Design the push key that switches a toy robot on and off, 200,000 a year, for indoor use by children. It works a small switch whose 2.2 mm button moves 0.25 mm; taking the button's tip as zero, the inner face of the chest wall lies 3.7 mm in front and its outer face 5.5 mm. From about 1 mm above the key's middle the chest leans outward, so that at the opening's top edge these faces lie about 5 and 7 mm in front. The wall has a six-sided opening, 9.6 mm wide across its side points and 7.8 mm tall, with a land about 1.2 mm wide round it on the inside, and the key must neither fall out nor hold the switch down when nobody touches it.

The key has to stay captive between wall and switch, so I give it three steps in one ABS moulding. The six-sided head leaves 0.2 mm a side in the opening, and its shape stops it turning. Behind it a flange, 1.25 mm thick and 1 mm wider all round, overlaps the land by about 0.8 mm, so the key can't be pulled out from the front. It bears on the land's flat part, which ends a little above the side points.

A 2.8 mm stem covers the 2.2 mm button and ends 0.3 mm short of it. That gap keeps the switch free at rest, and full travel is 0.3 + 0.25 = 0.55 mm. The head stands 1.6 mm proud of the chest's flat part, so there it is still 1 mm proud when pressed and a finger feels it. At the top edge, where the chest has come out to about 7 mm, the key's face at 7.1 mm is all but flush, and when pressed it lies about 0.4 mm below the chest; the finger works the key by its middle and lower part. Its front edge is bevelled by 0.5 mm. All steps lie along one axis, so a plain two-part mould, parted at the flange, makes it without slides.

The model, in FreeCAD:

```python
"""Power key. Z points out of the chest; the tip of the switch's button lies at Z = 20.5."""

import math
import FreeCAD as App
import Part
from FreeCAD import Vector

DRAFT = 1.5
POWER_KEY = [(0, -3.7), (2.6, -3.7), (4.7, 0), (2.6, 3.7), (0, 3.7)]
POWER_SEAT = 24.2
POWER_FACE = 27.6
KEY_FLANGE = 1.25
KEY_GAP = 0.3
SENSOR_FACE = 18
SWITCH = (4.2, 3.2, 2.5)


def slope(degrees):
    return math.tan(math.radians(degrees))


def flipped(outline):
    return [(-x, y) for x, y in outline[::-1]]


def both_sides(half):
    """A whole outline from its half on the +X side."""
    return half + [corner for corner in flipped(half) if corner[0]]


def contour(outline, z=0, inset=0):
    """The outline as a wire at height z, each side moved in by inset."""
    points = [Vector(x, y, z) for x, y in outline]
    ways = [(b - a).normalize() for a, b in zip(points, points[1:] + points[:1])]
    radius = max(0.6 - inset, 0.25)
    arcs = []
    for k, (p, way) in enumerate(zip(points, ways)):
        before = ways[k - 1]
        half_turn = before.getAngle(way) / 2
        inward = (way - before).normalize()
        corner = p + inward * (inset / math.cos(half_turn))
        back = radius * math.tan(half_turn)
        middle = corner + inward * (radius / math.cos(half_turn) - radius)
        arcs.append((corner - before * back, middle, corner + way * back))
    edges = []
    for arc, after in zip(arcs, arcs[1:] + arcs[:1]):
        edges.append(Part.Arc(*arc).toShape())
        edges.append(Part.LineSegment(arc[2], after[0]).toShape())
    return Part.Wire(edges)


def pad(outline, *levels):
    """A solid that rises through the levels (height, inset) of one outline."""
    return Part.makeLoft([contour(outline, z, inset) for z, inset in levels], True, True)


def prism(outline, z0, z1, draft=DRAFT, grow=0):
    """The outline from z0 to z1, narrowing upward by the draft (widening, if that is negative)."""
    return pad(outline, *[(z, (z - z0) * slope(draft) - grow) for z in (z0, z1)])


def peg(at, d, z0, z1, draft):
    """A round of diameter d at z0 that narrows upward by the draft."""
    return Part.makeCone(d / 2, d / 2 - (z1 - z0) * slope(draft), z1 - z0, Vector(*at, z0))


outline = [corner for corner in both_sides(POWER_KEY) if corner[0]]
seat = POWER_SEAT
face = POWER_FACE

button = pad(outline, (seat - 0.3, 0), (face - 0.5, 0.05), (face, 0.5))
button = button.fuse(prism(outline, seat - KEY_FLANGE, seat, grow=1))
button = button.fuse(peg((0, 0), 2.8, SENSOR_FACE + SWITCH[2] + KEY_GAP, seat - 1, -DRAFT))

result = button.removeSplitter()
Part.show(result)
```
